Double-acting piston for a gripper with a 40 mm barrel and a 13 mm stroke. We need 1,200 a year.

Requirements:
- Carry a Z-ring seal 40 x 31 x 3.25 and a 3 x 3 magnet strip bent round a 33 mm diameter, which outside switches sense.
- Take the end of a 20 mm rod, squarely and on centre. The rod is tapped M6 in its end, and an O-ring 8 x 1.5 seals the joint.
- Hold a snap-on bumper on each face: 35 mm outside, 2.5 thick, bore 28.4, with an inner lip 27 mm in bore and 0.9 thick next to the piston. A bumper may be squeezed by 0.5 mm at most.
- Push with 754 N and pull with 565 N at 0.6 MPa.
- Come off the rod from above with a hand tool.

Seal, magnet and rod must share one axis, so I turn the piston from 6061 bar with rim, grooves and rod seat in one chucking, then anodise it. The disc is 39.8 mm across and 11 mm thick, enough for a 3.5 mm seal groove and a 3.2 mm magnet groove with solid lands between.

A 28 mm hub stands 2 mm out of each face, with a 27 mm neck behind it for the bumper's lip. Since the bumper is 2.5 mm thick, the hub lands after 0.5 mm and limits the squeeze.

The rod sits 3.5 mm deep, through the lower hub and into the disc. Push goes straight into its end face, and the M6 screw only has to carry the 565 N pull. The O-ring's seat is 1.15 mm deep, which squeezes the 1.5 mm cord by 23%. The screw head is sunk 6.5 mm from above, so it clears the cylinder's end and a key reaches it once that end is open.

The part in CadQuery (millimetres):

```python
"""Piston."""

import cadquery as cq

CLEARANCE = {3: 3.4, 4: 4.5, 5: 5.5, 6: 6.6}
LEAD_IN = 0.5
EDGE_BREAK = 0.3
BORE = 40
PISTON_D, PISTON_T = 39.8, 11
HUB_D, HUB_H, HUB_NECK_D, HUB_NECK_W = 28, 2, 27, 1
SEAL_GROOVE_D, SEAL_GROOVE_W, SEAL_GROOVE_AT = 31, 3.5, 1.5
MAGNET_ID = 33
MAGNET_AT = 6.3
MAGNET_GROOVE_W = 3.2
PISTON_SCREW = 6
PISTON_CBORE_D = 11
PISTON_CBORE_L = 6.5
GASKET_SEAT_D = 11
GASKET_SEAT_L = 1.15
ROD_D = 20
ROD_PILOT = 3.5

hub = (
    cq.Workplane("XY", origin=(0, 0, -HUB_H))
    .circle(HUB_D / 2)
    .extrude(PISTON_T + 2 * HUB_H)
    .edges("%CIRCLE")
    .chamfer(EDGE_BREAK)
)
piston = (
    cq.Workplane("XY")
    .circle(PISTON_D / 2)
    .extrude(PISTON_T)
    .edges("%CIRCLE")
    .chamfer(LEAD_IN)
    .union(hub)
)

for d, at, width in (
    (SEAL_GROOVE_D, SEAL_GROOVE_AT, SEAL_GROOVE_W),
    (MAGNET_ID, MAGNET_AT, MAGNET_GROOVE_W),
    (HUB_NECK_D, -HUB_NECK_W, HUB_NECK_W),
    (HUB_NECK_D, PISTON_T, HUB_NECK_W),
):
    groove = cq.Workplane("XY", origin=(0, 0, at)).circle(BORE / 2).circle(d / 2).extrude(width)
    piston = piston.cut(groove)

# rod pilot with the gasket seat at its bottom
piston = (
    piston.faces("<Z")
    .workplane(origin=(0, 0, 0))
    .circle(ROD_D / 2)
    .cutBlind(-ROD_PILOT)
    .faces("<Z")
    .workplane(origin=(0, 0, 0))
    .circle(GASKET_SEAT_D / 2)
    .cutBlind(-(ROD_PILOT + GASKET_SEAT_L))
    .faces("<Z")
    .edges(cq.selectors.RadiusNthSelector(0))
    .chamfer(EDGE_BREAK)
)

# piston screw
piston = (
    piston.faces(">Z")
    .workplane(origin=(0, 0, 0))
    .cboreHole(CLEARANCE[PISTON_SCREW], PISTON_CBORE_D, PISTON_CBORE_L, depth=PISTON_T)
)

result = piston
```
